This arm links a welding robot's shoulder and elbow, whose axes are 615 mm apart. Both reducers stand on its inner side: the shoulder's has a 140 mm pilot, nine M10 and an 8 mm pin at 40 mm radius, and peaks at 1,030 N m; the elbow's face lies 24 mm farther inward, with a 90 mm pilot, nine M8 and a 6 mm pin at 28 mm radius, and peaks at 610 N m. A 24 mm hose, a 13 mm cable and a 6 mm hose must run from end to end, safe from spatter, in two clamps, each held from outside by an M5 screw, 119 and 526 mm up from the shoulder; a 36 x 20 mm stop block, 106 mm up from the shoulder, pushes sideways with 9.5 kN; and two elbow stops, 20 mm across at 78 mm radius, must be met 30° in front of and 20° behind the line to the shoulder. The wire must repeat within 0.1 mm, so stiffness matters. 300 a year.

The lines need shelter and the arm needs stiffness, and a hollow box gives both. I cast it in ductile iron round one core, with 9 mm walls, thinned to 6.5 mm under the flute in the outer side. In aluminium the same box would give 2.4 times as much.

It tapers from 152 mm wide at the shoulder to 92 mm at the waist. There the full 1,030 N m makes only about 20 MPa, and the hollow is still wide enough for all three lines.

Windows in the outer side hold the core, and later let the screws be driven and the lines pass. Each reducer sits on a bored pilot seat 3 mm deep. Its pin goes into a blind slot 1 mm longer than the pin, so the pilot alone centres.

The stop block stands in a pocket 8 mm deep, which keeps shear off its screws. An ear with milled ends meets the elbow's stops. The pad under the block is thick as cast, and the first casting should be cut there.

CAD program (CadQuery, mm):

```python
"""Lower arm. z runs up from the shoulder's axis (J2) to the elbow's (J3), y backward and x inward; x = 0 lies 94 inward of the shoulder reducer's face."""

import math
import cadquery as cq

ARM_LENGTH = 615  # J2 to J3
J3_RANGE = (-111, 85)
OVERTRAVEL = 3  # J2 and J3 meet their stops so many degrees past the range
STOCK = 3  # on cast faces that are machined
LEAD_IN = 0.5  # chamfer at the mouth of each seat
SLOT_PLAY, SLOT_RUN, SLOT_CORNER = 0.05, 1, {3: 1.1, 4: 1.6, 6: 2.1, 8: 3.1}  # a pin's slot is so much wider (D10) and longer than the pin
CLEAR = {2.5: 2.9, 3: 3.4, 4: 4.5, 5: 5.5, 6: 6.6, 8: 9, 10: 11, 12: 13.5}
CENTRE = [(0, 0)]


def polar(r, angle, centre=(0, 0)):
    return centre[0] + r * math.cos(math.radians(angle)), centre[1] + r * math.sin(math.radians(angle))


def grid(us, vs):
    return [(u, v) for u in us for v in vs]


def both_sides(points):
    """An outline from its half at positive first coordinates."""
    return points + [(-p[0], *p[1:]) for p in points[::-1] if p[0]]


def outline(points, radius=0, inset=0):
    """A wire within corner points (u, v) or (u, v, radius), its corners rounded as far as there is room and its edges moved in by inset."""
    corners, count = [cq.Vector(*p[:2]) for p in points], len(points)
    way = math.copysign(1, sum(a.cross(b).z for a, b in zip(corners, corners[1:] + corners[:1])))
    along = [(corners[(k + 1) % count] - corners[k]).normalized() for k in range(count)]
    turns = [math.atan2(along[k - 1].cross(along[k]).z, along[k - 1].dot(along[k])) for k in range(count)]
    corners = [
        c + cq.Vector(-along[k - 1].y - along[k].y, along[k - 1].x + along[k].x).normalized() * (way * inset / math.cos(turns[k] / 2))
        for k, c in enumerate(corners)
    ]
    radii = [p[2] if len(p) > 2 else radius for p in points]
    runs = [r and max(r - inset * math.copysign(1, t * way), 1) * math.tan(abs(t) / 2) for r, t in zip(radii, turns)]
    for k in range(count):
        room = 0.96 * (corners[k] - corners[k - 1]).Length / max(runs[k - 1] + runs[k], 1e-9)
        runs[k - 1], runs[k] = runs[k - 1] * min(room, 1), runs[k] * min(room, 1)
    edges = []
    for k, corner in enumerate(corners):
        end = corner + along[k] * runs[k]
        if runs[k]:
            edges.append(cq.Edge.makeTangentArc(corner - along[k - 1] * runs[k], along[k - 1], end))
        edges.append(cq.Edge.makeLine(end, corners[(k + 1) % count] - along[k] * runs[(k + 1) % count]))
    return cq.Wire.assembleEdges(edges)


def lofted(plane, sections, ruled=True):
    """A solid through (level, wire) sections parallel to a plane."""
    base = cq.Location(cq.Plane.named(plane))
    wires = [wire.moved(base * cq.Location((0, 0, level))) for level, wire in sections]
    return cq.Workplane(obj=cq.Solid.makeLoft(wires, ruled))


def drafted(points, radius, levels):
    """One outline across x, moved in by so much at each (level, inset)."""
    return lofted("YZ", [(level, outline(points, radius, inset)) for level, inset in levels])


def box_outline(u0, v0, u1, v1):
    return [(u0, v0), (u1, v0), (u1, v1), (u0, v1)]


def slab(start, end, at, size, r, turn=0):
    """A block with round corners between two levels of x."""
    return (
        cq.Workplane("YZ", origin=(start, *at))
        .transformed(rotate=(0, 0, turn))
        .rect(*size)
        .extrude(end - start)
        .edges("|X")
        .fillet(r)
    )


def barrel(z, *steps):
    """A solid of revolution about x at height z, through (level, diameter) steps."""
    profile = [(steps[0][0], 0), *((level, d / 2) for level, d in steps), (steps[-1][0], 0)]
    return cq.Workplane("XY", origin=(0, 0, z)).polyline(profile).close().revolve(360, (0, 0), (1, 0))


def bores(start, end, at, d):
    """Cylinders between two levels of x."""
    return cq.Workplane("YZ", origin=(start, 0, 0)).pushPoints(at).circle(d / 2).extrude(end - start)


def blend(body, added, radius):
    """Adds a body and fillets the corners where it meets the rest."""
    joined = body.union(added)
    old = cq.Compound.makeCompound(body.edges().vals() + added.edges().vals())
    return (
        joined.edges()
        .filter(lambda e: old.distance(cq.Vertex.makeVertex(*e.positionAt(0.5).toTuple())) > 0.01)
        .fillet(radius)
    )


def pin_slot(level, floor, at, d, pilot=(0, 0)):
    """A blind slot that points at the pilot, from which its place counts: the pilot centres, and the pin only clocks."""
    u, v = at
    return slab(floor, level, (pilot[0] + u, pilot[1] + v), (d + SLOT_RUN, d + SLOT_PLAY), SLOT_CORNER[d], math.degrees(math.atan2(v, u)))


def zero_groove(level, floor, at, angle):
    """One of the two grooves that line up across a joint at its zero."""
    return cq.Workplane("YZ", origin=(floor, 0, 0)).pushPoints([at]).slot2D(14 + 3, 3, angle).extrude(level - floor)


J3_PIN_D = 14  # a pin of tough steel in a polyurethane sleeve
BUFFER_WALL = 3
J2_STOP, J2_STOP_SIZE, J2_STOP_FACE = (0, 106), (36, 20), -94
J2_ZERO = 132  # the angle from y, about J2, at which the arm's zero pointer meets the mark on the shoulder's housing when the arm is upright
J2_STOP_SUNK, J2_STOP_PITCH = 8, 18  # the block stands in a pocket
ARM_ROWS = [(0, 76, -96, -158, 0), (65, 70, -96, -166, -1), (135, 63, -95, -171, -4), (205, 57, -95, -172, -6), (280, 51, -94, -167, -7), (350, 48, -91, -159, -5), (420, 46, -86, -151, -1), (490, 46, -77, -144, 4), (555, 47, -73, -139, 4), (ARM_LENGTH, 51, -71, -137, 0)]
ARM_PARTING, ARM_WALL = -115, 9
J3 = (0, ARM_LENGTH)
J2_OUTPUT_D, J2_OUTPUT_FACE, J2_HUB_FLOOR = 140, -94, -115
J3_OUTPUT_D, J3_OUTPUT_FACE, J3_HUB_FLOOR = 90, -70, -88
J2_OUTPUT_HOLES = [polar(40, a + b) for a in (90, 210, 330) for b in (-27, 0, 27)]
J3_OUTPUT_HOLES = [polar(28, a + b, J3) for a in (30, 150, 270) for b in (-30, 0, 30)]
J2_STOP_HOLES = grid((-J2_STOP_PITCH / 2, J2_STOP_PITCH / 2), [J2_STOP[1]])
ARM_CLAMPS, CLAMP_WALL = {-169: (-3, 119), -140: (4, 526)}, 11  # the screws of the two harness clamps, by the level of their heads
J2_DOWEL, J3_DOWEL = polar(40, 150), polar(28, 90)
J3_STOP_R, J3_PIN_ANGLES, EAR_TOP = 78, {-1: 44, 1: 152}, -48  # a pin on the elbow meets each end of the arm's ear
J3_STOP_ANGLES = {-1: J3_RANGE[0] - OVERTRAVEL, 1: J3_RANGE[1] + OVERTRAVEL}
EAR_ENDS = {way: (J3_PIN_ANGLES[way] + J3_STOP_ANGLES[way]) % 360 for way in (-1, 1)}


def arm_corners(half, inner, outer):
    """Half a section, from its inner face round to the chamfered outer one."""
    return [(inner, half - 2, 9), (ARM_PARTING, half, 20), (outer + 13, half - 1.5, 14), (outer, half - 15, 14)]


def arm_section(half, inner, outer, bow, inset=0):
    corners = arm_corners(half, inner, outer)
    return outline([(x, bow + way * y, r) for way in (1, -1) for x, y, r in corners[::way]], inset=inset)


arm = lofted("XY", [(z, arm_section(*row)) for z, *row in ARM_ROWS], ruled=False)
for (z, half, inner, outer, _), way in ((ARM_ROWS[0], -1), (ARM_ROWS[-1], 1)):  # the round ends
    end = outline([(inner, 0), *arm_corners(half, inner, outer), (outer, 0)]).moved(cq.Location((0, 0, z)))
    arm = arm.union(cq.Workplane("XY", origin=(0, 0, z)).add(end).toPending().revolve(180, (0, 0), (way, 0)))
arm = arm.union(barrel(0, (-108, 146), (J2_OUTPUT_FACE + 3 + STOCK, 145)))
arm = arm.union(barrel(ARM_LENGTH, (ARM_PARTING - 6, 98), (ARM_PARTING, 100.8), (J3_OUTPUT_FACE + 3 + STOCK, 99)))
stop_boss = drafted(box_outline(-26, J2_STOP[1] - 14, 26, J2_STOP[1] + 14), 4, [(-100, 0), (J2_STOP_FACE + STOCK, 0.5)])
arm = blend(arm, stop_boss, 3)
ear = [(*polar(r, a, J3), corner) for r, a, corner in ((66, 245, 3), (90, 243.5, 3), (98, 272, 80), (92, 300.5, 3), (66, 299, 3), (73, 272, 60))]
arm = blend(arm, drafted(ear, 0, [(-92, 0), (EAR_TOP, 1)]), 4)
arm = arm.union(drafted([(-66, 74), (-66, 60), (-55, 74)], 2, [(-108, 0), (-86, 0.6)]))  # the J2 zero pointer
for z, half, bow, inner in ((33, 74, 0, -98), (558, 48, 3, -76)):  # clamping pads for machining, and a lug that fills the inner front corner beside each
    arm = arm.union(drafted(box_outline(bow - half - 3, z - 6, bow + half + 3, z + 6), 2, [(ARM_PARTING - 14, 0.2), (ARM_PARTING, 0), (ARM_PARTING + 4, 0.06)]))
    arm = arm.union(drafted(box_outline(bow - half - 0.5, z - 5, bow - half + 12, z + 5), 2, [(ARM_PARTING + 1, 0), (inner, 0.6)]))
flute = [(z, outline(box_outline(outer - 10, bow - 17, outer + depth, bow + 17), 4)) for (z, _, _, outer, bow), depth in zip(ARM_ROWS[3:9], (-1, 2.5, 2.5, 2.5, 2, -1.5))]
arm = arm.cut(lofted("XY", flute, ruled=False))

# The harness way and the two pockets over the hub screws, with the core's prints
lower = both_sides([(23, -56, 53), (56, -23, 53), (56, 23, 53), (46, 97, 24)])
upper = both_sides([(24, 538, 10), (39, ARM_LENGTH - 16, 36), (39, ARM_LENGTH + 16, 36), (16, ARM_LENGTH + 39, 36)])
room = (
    lofted("XY", [(z, arm_section(*row, ARM_WALL)) for z, *row in ARM_ROWS[1:-1]], ruled=False)
    .union(drafted(lower, 0, [(-198, 0.5), (-160, 0), (J2_HUB_FLOOR - STOCK, 1.5)]))
    .union(drafted(upper, 0, [(-172, 0.5), (-140, 0), (J3_HUB_FLOOR - STOCK, 1.5)]))
    .union(lofted("XY", [(z, arm_section(47, -83, -139, bow, ARM_WALL + 0.5)) for z, bow in ((550, 4), (594, 1))]))  # the upper clamp's way in
    .cut(slab(J2_STOP_FACE - 20, -100, J2_STOP, (48, 32), 6))  # under the J2 stop
)
for face, p in ARM_CLAMPS.items():  # the clamps' seats
    room = room.cut(slab(face + 4, face + CLAMP_WALL, p, (44, 16), 4))

part = (
    arm.cut(room)
    # hub faces and output seats
    .cut(bores(J2_OUTPUT_FACE + 3, J2_OUTPUT_FACE + 7, CENTRE, 152))
    .cut(barrel(0, (J2_OUTPUT_FACE, J2_OUTPUT_D), (J2_OUTPUT_FACE + 3 - LEAD_IN, J2_OUTPUT_D), (J2_OUTPUT_FACE + 3, J2_OUTPUT_D + 2 * LEAD_IN)))
    .cut(bores(J3_OUTPUT_FACE + 3, J3_OUTPUT_FACE + 7, [J3], 106))
    .cut(barrel(ARM_LENGTH, (J3_OUTPUT_FACE, J3_OUTPUT_D), (J3_OUTPUT_FACE + 3 - LEAD_IN, J3_OUTPUT_D), (J3_OUTPUT_FACE + 3, J3_OUTPUT_D + 2 * LEAD_IN)))
    # output screws and hub centres
    .cut(bores(J2_OUTPUT_FACE, J2_HUB_FLOOR - STOCK, J2_OUTPUT_HOLES, CLEAR[10]))
    .cut(bores(J3_OUTPUT_FACE, J3_HUB_FLOOR - STOCK, J3_OUTPUT_HOLES, CLEAR[8]))
    .cut(bores(J2_OUTPUT_FACE, J2_HUB_FLOOR - STOCK, CENTRE, 14))
    .cut(bores(J3_OUTPUT_FACE, J3_HUB_FLOOR - STOCK, [J3], 25))
    # J2 stop face, pocket and screws
    .cut(slab(J2_STOP_FACE, J2_STOP_FACE + 4, J2_STOP, (64, 40), 7))
    .cut(slab(J2_STOP_FACE - J2_STOP_SUNK, J2_STOP_FACE, J2_STOP, tuple(size + 0.3 for size in J2_STOP_SIZE), 2.1))
    .cut(bores(J2_STOP_FACE - J2_STOP_SUNK, J2_STOP_FACE - 20, J2_STOP_HOLES, 8))
)
for way, angle in EAR_ENDS.items():  # J3 stop faces
    at = polar(-way * (18 - J3_PIN_D / 2 - BUFFER_WALL), angle + 90, polar(J3_STOP_R + 3, angle, J3))
    part = part.cut(slab(EAR_TOP - 21, EAR_TOP + 1, at, (44, 36), 6.5, angle))
part = (
    part
    # dowel slots
    .cut(pin_slot(J2_OUTPUT_FACE, J2_OUTPUT_FACE - 9.5, J2_DOWEL, 8))
    .cut(pin_slot(J3_OUTPUT_FACE, J3_OUTPUT_FACE - 7.5, J3_DOWEL, 6, J3))
    # zero grooves
    .cut(zero_groove(-85, -88, polar(93, J2_ZERO), J2_ZERO))
    .cut(zero_groove(EAR_TOP + 1, EAR_TOP - 2, polar(69, 270, J3), 270))
    # screw faces
    .cut(bores(J2_HUB_FLOOR - 4, J2_HUB_FLOOR, CENTRE, 98))
    .cut(bores(J3_HUB_FLOOR - 4, J3_HUB_FLOOR, [J3], 71))
    # accessory threads
    .cut(bores(-173, -160, grid((-28, 20), (146, 192)), 4))
)
for face, p in ARM_CLAMPS.items():  # harness clamp spot faces and screws
    part = part.cut(bores(face - 4, face, [p], 10)).cut(bores(face, face + CLAMP_WALL, [p], CLEAR[5]))

result = part
```
